Under a robot joint sits an encoder board that needs a cover to hold it, guard it from a pressing thumb and still let two fingers pull its plug. Taking the cover's outer face as zero, the board's top must lie at 2.8 mm, 2.4 mm below a turning magnet; the board is 21 mm square and 1 mm thick, with M2 holes 15 mm apart and a 14 mm wide tab reaching 17.8 mm toward +Y, where the plug leaves. The joint's base lies at 6 mm, with a centring groove 0.8 mm deep between 52 and 56.2 mm, M2 threads on radius 23.5 at 25°, 155°, 235° and 305° from +X, and a wire channel 10 mm wide and 1.2 mm deep toward +Y for nine 0.8 mm wires. The robot's link surrounds it with a 58 mm bore; ten a year, indoors.

The cover carries almost no load and only ten are needed, so it is printed in ASA, flat on its floor. At 56 mm it clears the link's bore by 1 mm all round.

Four pads end at 1.8 mm and put the board's top at 2.8 mm. The floor under the board is only 1.6 mm, so a deck 4 mm thick runs round three sides of it; a thumb then can't push the sensor into the magnet.

A bay 32 mm wide goes through the floor on the plug's side. A 14 mm tongue of floor stays under the board's tab, and fingers reach past it on both sides. The rim rises 0.6 mm into the base's groove, which centres the cover, and across the channel it leaves the wires 0.6 mm, so it grips them.

Bosses of 6.6 mm stand up to the base at the four M2 screws. All screw heads are countersunk, so nothing stands out of the face.

The model, in CadQuery:

```python
"""Encoder cover. Carries the encoder board, and stands in the fixed link's bore. Its tongue grips the wires in the base's channel"""

import cadquery as cq

M2_CLEAR = 2.2
M2_SINK_D = 4.7
LEAD_IN = 0.3
EDGE = 0.5
BASE_Z = 6  # the base's underside, where the bosses end; the rim rises COVER_TONGUE higher
COVER_D, COVER_WALL, COVER_FLOOR, COVER_DECK, COVER_TONGUE = 56, 1.8, 1.6, 4, 0.6
COVER_SCREW_R, COVER_SCREWS_AT, COVER_BOSS_D, COVER_SINK = 23.5, (25, 155, 235, 305), 6.6, 0.8  # uneven, so that it goes on one way only
BAY_W, BAY_Y = 32, 12  # finger room round the plug
BOARD_W = 21
BOARD_Z = 1.8
BOARD_HOLES = 15
BOARD_CORNER = 1.5
BOARD_TAB_W = 14
BOARD_TAB_Y = 17.8
BOARD_PAD_D = 6
BOARD_PLAY = 0.5


def turned(*points):
    """A turned piece, from the (diameter, height) corners of its half section."""
    section = cq.Workplane("XZ").polyline([(d / 2, z) for d, z in points]).close()
    return section.revolve(360, (0, 0, 0), (0, 1, 0))


inside, top = COVER_D - 2 * COVER_WALL, BASE_Z + COVER_TONGUE
cover = turned(
    (0, 0),
    (COVER_D - 2 * EDGE, 0),
    (COVER_D, EDGE),
    (COVER_D, top - LEAD_IN),
    (COVER_D - 2 * LEAD_IN, top),
    (inside + 2 * LEAD_IN, top),
    (inside, top - LEAD_IN),
    (inside, COVER_FLOOR),
    (0, COVER_FLOOR),
)

# Deck round the board, so that a thumb on the cover can't push the sensor into the magnet
board_room = (
    cq.Workplane("XY")
    .box(BOARD_W + 2 * BOARD_PLAY, COVER_D, COVER_DECK, centered=(True, False, False))
    .translate((0, -BOARD_W / 2 - BOARD_PLAY, 0))
    .edges("|Z and <Y")
    .fillet(BOARD_CORNER + BOARD_PLAY)
)
deck = cq.Workplane("XY").circle((COVER_D - COVER_WALL) / 2).extrude(COVER_DECK).cut(board_room)
cover = cover.union(deck)

boss = (
    cq.Workplane("XY")
    .circle(COVER_BOSS_D / 2)
    .extrude(BASE_Z)
    .union(
        cq.Workplane("XY").box(COVER_BOSS_D / 2 + 0.4, COVER_BOSS_D, BASE_Z, centered=(False, True, False))
    )
    .translate((COVER_SCREW_R, 0, 0))
)
for angle in COVER_SCREWS_AT:
    cover = cover.union(boss.rotate((0, 0, 0), (0, 0, 1), angle))

pads = (
    cq.Workplane("XY")
    .rarray(BOARD_HOLES, BOARD_HOLES, 2, 2)
    .circle(BOARD_PAD_D / 2)
    .extrude(BOARD_Z)
)
cover = cover.union(pads)

# Bay through the floor, in which two fingers reach the plug, with the link on or off
tab = (
    cq.Workplane("XY")
    .box(BOARD_TAB_W, 2 * BOARD_TAB_Y, COVER_DECK, centered=(True, True, False))
    .edges("|Z")
    .fillet(BOARD_CORNER)
)
bay = (
    cq.Workplane("XY")
    .box(BAY_W, COVER_D, COVER_DECK, centered=(True, False, False))
    .translate((0, BAY_Y, 0))
    .intersect(cq.Workplane("XY").circle(inside / 2).extrude(COVER_DECK))
    .cut(tab)
)
cover = cover.cut(bay)

screw = turned(
    (0, 0),
    (M2_SINK_D, 0),
    (M2_SINK_D, COVER_SINK),
    (M2_CLEAR, COVER_SINK + (M2_SINK_D - M2_CLEAR) / 2),
    (M2_CLEAR, top),
    (0, top),
).translate((COVER_SCREW_R, 0, 0))
for angle in COVER_SCREWS_AT:
    cover = cover.cut(screw.rotate((0, 0, 0), (0, 0, 1), angle))

result = (
    cover.faces("<Z")
    .workplane(origin=(0, 0, 0))
    .rarray(BOARD_HOLES, BOARD_HOLES, 2, 2)
    .cskHole(M2_CLEAR, M2_SINK_D, 90)
)
```
